- The fixed core of a drone's outrunner motor: holds windings and bearings, and bolts to the arm's housing.
- Datum: the housing's top face, z up along the shaft.
- The housing has a 34 mm hole, 3.5 deep, and four M4 screws from below on a 52 mm circle, at 45°. The leads go down 30 mm from the axis and need a 16 mm hole.
- The stator is glued on: bore 35, from z 12 to 32, with windings 4 mm beyond each end.
- The rotor's ring, 86 across, starts at z 9. Its bell turns above z 38.
- Two sealed 12 × 28 × 8 bearings stand at z 2 and z 29. A wave washer, 1 mm when fitted, loads the upper one from below.
- The shaft pulls up with 164 N through the lower bearing. Torque peaks at 6 N m.
- Needs cooling air; gets wet.
- 1,500 a year.

Both bearings and the stator must share one axis, so I turn them on one piece of 6061 and mill the holes afterwards.

Lift pulls the lower bearing upward, so its seat ends in a shoulder above it at z 10. The load goes into solid metal, and the press fit of 0.02 mm only keeps the ring from creeping. The upper seat is 0.01 mm loose, so that the wave washer can push that ring and take up the play. Between them a 24.5 mm bore clears the inner rings' spacer.

The post is 35 mm outside, which leaves 3.5 mm round the bearing. The stator rests on a 40 mm shoulder. Its glue sees only 6 N m over a 35 by 20 mm cylinder, 0.16 MPa.

The foot is 82 mm wide and 6 mm thick. The 3 mm gap between it and the turning ring lets air in and water out. One of its four 16 mm holes takes the leads; the housing closes the other three, which only save weight.

The model, in FreeCAD:

```python
"""Motor base."""

import math
import FreeCAD as App
import Part
from FreeCAD import Vector


def sin(degrees):
    return math.sin(math.radians(degrees))


def cos(degrees):
    return math.cos(math.radians(degrees))


def circle_of(radius, count, start=0):
    return [(radius * cos(start + k * 360 / count), radius * sin(start + k * 360 / count)) for k in range(count)]


BEARING_D = 28
BEARING_W = 8
BEARING_PRESS = 0.02
BEARING_SLIP = 0.01
FOOT_D, FOOT_T, PILOT_D, PILOT_H = 82, 6, 34, 2.5
MOTOR_SCREWS = circle_of(26, 4, 45)
FOOT_VENTS, FOOT_VENT_D = circle_of(30, 4), 16
STATOR_BORE = 35
STATOR_Z = 12
SHOULDER_D, RACE_SHOULDER = 40, 24.5
LOWER_BEARING, UPPER_BEARING = 2, 29
POST_TOP, PRELOAD_GAP = UPPER_BEARING + BEARING_W, 1  # the upper bearing floats on a wave washer


def turned(profile):
    """A solid of revolution about z, from (radius, z) corners."""
    points = [Vector(r, 0, z) for r, z in profile]
    face = Part.Face(Part.makePolygon(points + points[:1]))
    return face.revolve(Vector(0, 0, 0), Vector(0, 0, 1), 360)


def foot_hole(x, y, diameter):
    return Part.makeCylinder(diameter / 2, FOOT_T + 2, Vector(x, y, -1))


seat, slide, pilot = (BEARING_D - BEARING_PRESS) / 2, (BEARING_D + BEARING_SLIP) / 2, PILOT_D / 2 - 0.03
base = turned([(seat + 0.4, -PILOT_H), (pilot - 0.5, -PILOT_H), (pilot, 0.5 - PILOT_H), (pilot, 0), (FOOT_D / 2, 0), (FOOT_D / 2, FOOT_T - 1), (FOOT_D / 2 - 1, FOOT_T),
               (SHOULDER_D / 2, FOOT_T), (SHOULDER_D / 2, STATOR_Z), (STATOR_BORE / 2 - 0.03, STATOR_Z), (STATOR_BORE / 2 - 0.03, POST_TOP - 0.5), (STATOR_BORE / 2 - 0.53, POST_TOP),
               (slide + 0.4, POST_TOP), (slide, POST_TOP - 0.4), (slide, UPPER_BEARING - PRELOAD_GAP), (RACE_SHOULDER / 2, UPPER_BEARING - PRELOAD_GAP),
               (RACE_SHOULDER / 2, LOWER_BEARING + BEARING_W), (seat, LOWER_BEARING + BEARING_W), (seat, 0.4 - PILOT_H)])
holes = [foot_hole(x, y, 4) for x, y in MOTOR_SCREWS]
holes += [foot_hole(x, y, FOOT_VENT_D) for x, y in FOOT_VENTS]
base = base.cut(holes)

result = base
Part.show(result)
```
